Stationary ring of a swivelling ball bearing. Distances are from the ball plane.

- Housing seat: hollow sphere 46.98 ±0.008 mm, reaching 7 mm each side. The ring must be tight in it, and enters edgewise through slots 20 mm high.
- Balls: eight, 7.938 mm, on a 34.5 mm circle; inner track 26.549 mm; radial play 0.024 to 0.028 mm after choosing balls.
- Cage: 38.3 mm across, turning.
- Seals: a steel cup each side, 42.1 mm across and 1.5 mm high, floor at 5.3 mm. Its flange is spread to 42.8 mm after fitting.
- Flingers: 41.2 mm across, turning, inner edge at 7.1 mm.
- Grease arrives from a housing groove 1.7 to 5.7 mm to the front, and must still pass at 2° of tilt.
- Load 6.6 kN radial, 1.3 kN axial; busiest ball about 4.1 kN.
- Yearly need: 200,000.

A ball load of 4.1 kN on a small contact calls for a fully hard track, so this is 100Cr6, turned from a forged blank, hardened through, ground, and honed in the track.

The outside is a 47 mm sphere, 16 mm wide, which passes the 20 mm slots. The track has a 4.13 mm radius, 52% of the ball, and is 42.451 mm across at the bottom. That leaves 2.3 mm of wall behind it. Shoulders at 39.4 mm clear the cage and carry thrust either way.

Each side has a step at 5.3 mm for the seal cup, then a groove 1.5 mm wide and 42.8 mm across behind a 42.2 mm mouth. The cup slips in with 0.1 mm to spare, and its spread flange catches behind a 0.3 mm lip.

The 1.2 mm grease hole is 4.2 mm off the middle. It misses the track, and a 2° tilt moves it 0.8 mm, still under the housing's groove.

CAD program (build123d, mm):

```python
"""Outer ring."""

from build123d import *

sphere_d = 47
outer_half = 8
rim_r = 21.1
rim_chamfer = 0.2
ball_d = 7.938
pitch_r = 17.25
race_r = 4.13
radial_play = 0.026
shoulder_r = 19.7
race_shift = race_r - ball_d / 2 - radial_play / 4
seal_seat, seal_groove_r, seal_width = 5.3, 21.4, 1.5
grease_z, grease_d = 4.2, 1.2
grease_hole = Rot(0, 0, 90) * Location((sphere_d / 2, 0, grease_z), (0, 90, 0))

with BuildPart() as ring:
    with BuildSketch(Plane.XZ):
        Circle(sphere_d / 2)
        lip = seal_seat + seal_width
        side = [(shoulder_r, seal_seat), (seal_groove_r, seal_seat), (seal_groove_r, lip), (rim_r, lip),
                (rim_r, outer_half - 2 * rim_chamfer), (rim_r + rim_chamfer, outer_half), (sphere_d, outer_half)]
        Polygon(*[(r, -z) for r, z in side], *reversed(side), align=None, mode=Mode.INTERSECT)
        with Locations((pitch_r - race_shift, 0)):  # raceway
            Circle(race_r, mode=Mode.SUBTRACT)
    revolve(axis=Axis.Z)
    with Locations(grease_hole):
        Hole(grease_d / 2, depth=5)

result = ring.part
```
